In a toy dart launcher, three sprung strikers stand 120° apart round a geared motor's shaft. One turning piece must draw each back 2.8 mm and release it to fly 1 mm past rest, one per third of a turn, then let it return to rest. Heights count down from the motor plate's underside. The 3 mm shaft, with a flat at 2.5 mm, reaches 8.2 mm; it gives 0.06 N m. The strikers' noses rest at 14.3 mm and reach in to 5 mm from the axis, while their sleeves start at 6.4 mm. Each spring presses with 3.5 N at rest and 5.5 N drawn back. The room is 12.7 mm across; its floor, at 17 mm, is open inside 5 mm radius. There a switch plunger, 3.5 mm off the axis and midway between two strikers, must be pressed 0.8 mm, to 17.5 mm, whenever parked. Greased; 100,000 a year.

The sleeves leave a radius of 6.4 mm, so the cam is 6.1 mm in radius and the noses ride on its outer millimetre. Greased acetal keeps friction near 0.1 and moulds the whole shape in one shot.

The main ramp lifts 2.8 mm over 73°, which at 5 mm radius is a slope of 24°. A short cliff then drops the striker into a notch 1.2 mm deep, 0.2 mm more than its travel, so the nose never hits bottom. A second ramp, over 30° of turn, brings it back to rest. Together they take less than 120°, so only one striker climbs at a time: about 5.5 N × tan 29° × 5.5 mm = 17 N mm, plus 4 for the two at rest, against the motor's 60.

A hub rises 12.5 mm to the shaft, with a D bore 0.08 mm tight. The bore is 6.4 mm deep, just as far as the shaft enters, so the cam is pushed on until the shaft's end meets the bore's floor, and the disc's underside then stands at 16.7 mm. With a bore 0.4 mm deeper the cam could sit 0.4 mm too high, press the switch only 0.4 mm and let the nose hit the notch's floor. Three bumps under the 2.4 mm disc, each 0.8 mm high, press the switch at the three parked places.

CAD program (build123d, mm):

```python
"""Cam. Z = 0 is the land where the noses rest, 14.3 below the motor plate's underside, and Z points up to the motor. Turning anticlockwise it lifts each striker, drops it into a notch so that it drives its dart out, and parks it on the land.

Both ramps rise at under 25 degrees where the nose rides. They are greased (friction 0.1); a striker would jam only above 0.35."""

import math
from build123d import *

WALL = 1.8
DRAFT = 0.8
TIGHT = 0.08  # on diameter, where a moulding is pushed on a keyed shaft or lever and is also captive
DARTS = 3
CAM_FLOOR, CAM_R, CAM_DISC, CAM_LIFT, CAM_DROP = -69, 6.1, 2.4, 2.8, 1
CAM_ANGLES = (-1, -74, -80, -110)  # degrees from a parked striker: the ramp's foot, the cliff, the end of the notch, the land
CAM_LAND = CAM_FLOOR + 0.3 + CAM_DISC
STRIKER_TOP = 3.3
STRIKER_SPRING = (4.8, 0.45, 11)
PLATE_Y = CAM_LAND + STRIKER_TOP + STRIKER_SPRING[2]
INDEX_R, INDEX_BUMP = 3.5, (0.6, 0.8)  # three bumps under the cam press the index switch when it is parked: top and height
GEAR_MOTOR_SHAFT = (3, 2.5, 10)


def tan(degrees):
    return math.tan(math.radians(degrees))


def polar(r, degrees):
    return r * math.cos(math.radians(degrees)), r * math.sin(math.radians(degrees))


def post(x, y, z0, z1, d, draft=DRAFT):
    """A round boss or hole, d across at z0, that widens toward z1."""
    foot = Plane((x, y, z0), x_dir=(0.6, 0.8, 0), z_dir=(0, 0, z1 - z0))
    high = abs(z1 - z0)
    return Solid.make_cone(d / 2, d / 2 + high * tan(draft), high, foot) if draft else Solid.make_cylinder(d / 2, high, foot)


BARRELS = [90 + k * 360 / DARTS for k in range(DARTS)]
INDEX_ANGLE = BARRELS[0] + 180 / DARTS

shaft, flat, long = GEAR_MOTOR_SHAFT
lift, cliff, notch, land = CAM_ANGLES
hub_top, bore, deep = PLATE_Y - 1.8 - CAM_LAND, long - WALL - 1.8, CAM_DROP + 0.2  # the shaft's end stops on the bore's floor and sets the cam's height

def wedge(stations, floor, lean):
    walls = [[(*polar(r, a), z) for r, z in ((4.2 - lean, floor), (CAM_R + 1, floor), (CAM_R + 1, high), (4.2, high))] for a, high in stations]
    return Solid.make_loft([Wire.make_polygon(wall) for wall in walls])

with BuildPart() as part:
    add(post(0, 0, -CAM_DISC, 0, 2 * CAM_R + 1, 0))
    add(wedge([(lift + (cliff - lift) * k / 8, CAM_LIFT * k / 8) for k in range(-1, 9)], -1, 0.1))
    add([wedge([(cliff + (notch - cliff) * k / 2, -deep) for k in range(3)], 1, 0), wedge([(notch + (land - notch) * k / 2, -deep * (1 - k / 2)) for k in range(3)], 1, 0)], mode=Mode.SUBTRACT)
    add(post(0, 0, -CAM_DISC, CAM_LIFT + 1, 2 * CAM_R, -0.55), mode=Mode.INTERSECT)
    add(post(0, 0, hub_top, 0, shaft + 2.2, 1))
    add([post(*polar(INDEX_R, INDEX_ANGLE - a), -CAM_DISC - INDEX_BUMP[1], -CAM_DISC, INDEX_BUMP[0], 60) for a in BARRELS])
    with BuildSketch(Plane.XY.offset(hub_top)):
        Circle((shaft - TIGHT) / 2)  # D bore for the N20's shaft
        with Locations((0, flat - shaft / 2)):
            Rectangle(shaft, shaft, align=(Align.CENTER, Align.MIN), mode=Mode.SUBTRACT)
    extrude(amount=-bore, mode=Mode.SUBTRACT)
    add(post(0, 0, hub_top - bore, 0, 1.8, -1), mode=Mode.SUBTRACT)

result = part.part
```
